- Carries 1250 A at 50 Hz from a breaker pole to the tulip contact that plugs onto the cubicle's stud. Short circuit: 31.5 kA for 3 s, 80 kA peak.
- Datum: the pole terminal's flat face, 50 mm in diameter, with an M16 thread 26 mm deep on its axis.
- The tulip ends at 210 mm. Its 36 fingers close on a 48.6 mm circle between 156 and 164.5 mm, and the arm must hold them there lengthwise.
- A cage ring of 53 mm bore surrounds the arm at 169.5 mm. The stud's end comes as near as 185 mm.
- A silicone sleeve of 48.8 mm bore is stretched over the arm up to 147 mm.
- Side load from the next phase, 210 mm away: 2 × 10⁻⁷ × 80,000² / 0.21 = 6.1 kN per metre.
- Plugging in drags on the tulip with 36 × 20 N × 0.2 = 144 N.
- Dusty rooms, −15 to +40 °C. 9,000 a year.

I made the arm a copper tube, closed at the terminal end by a 15 mm base with a 17 mm hole for one M16 screw. The screw and its washer go in through the 38 mm bore, so nothing stands out under the sleeve.

At 50 mm outside, the tube has 829 mm², or 1.5 A/mm². The neck is the tightest place, with 721 mm² and 1.7 A/mm². A solid bar would add about 1.6 kg.

The fingers sit in a neck 8.5 mm long and 0.7 mm deep. The bead at the tip keeps the tulip from being pulled off with the stud. The arm ends at 170 mm, 15 mm short of the stud.

Held at the terminal alone, the tube sees 6.1 N/mm × (195 mm)² / 2 = 116 N m beside its base, about 14 MPa.

Bore and neck are round, so the arm is turned from ETP copper bar. Silver plating keeps both joints from oxidising.

CAD program (CadQuery, mm):

```python
"""Contact arm. The tulip's fingers sit in a shallow neck behind the bead at its tip."""

import cadquery as cq

CLEAR = {3: 3.4, 4: 4.5, 5: 5.5, 6: 6.6, 8: 9, 10: 11, 12: 13, 16: 17}
TERMINAL_D = 50
ARM_L, ARM_BORE, ARM_BASE = 170, 38, 15
TULIP_Z = 179
GRIP_R = 24.3
GRIP_Z = (14.5, 23)

r, near, far = TERMINAL_D / 2, TULIP_Z - GRIP_Z[1], TULIP_Z - GRIP_Z[0]

result = (
    cq.Workplane("XZ")
    .moveTo(CLEAR[16] / 2, 0)
    .lineTo(r, 0)
    .lineTo(r, near - 1.2)
    .lineTo(GRIP_R, near)
    .lineTo(GRIP_R, far)
    .lineTo(r, far + 1)
    .lineTo(r, ARM_L - 2)
    .tangentArcPoint((-2, 2))
    .lineTo(ARM_BORE / 2 + 1, ARM_L)
    .tangentArcPoint((-1, -1))
    .lineTo(ARM_BORE / 2, ARM_BASE)
    .lineTo(CLEAR[16] / 2, ARM_BASE)
    .close()
    .revolve(360, (0, 0, 0), (0, 1, 0))
)
```
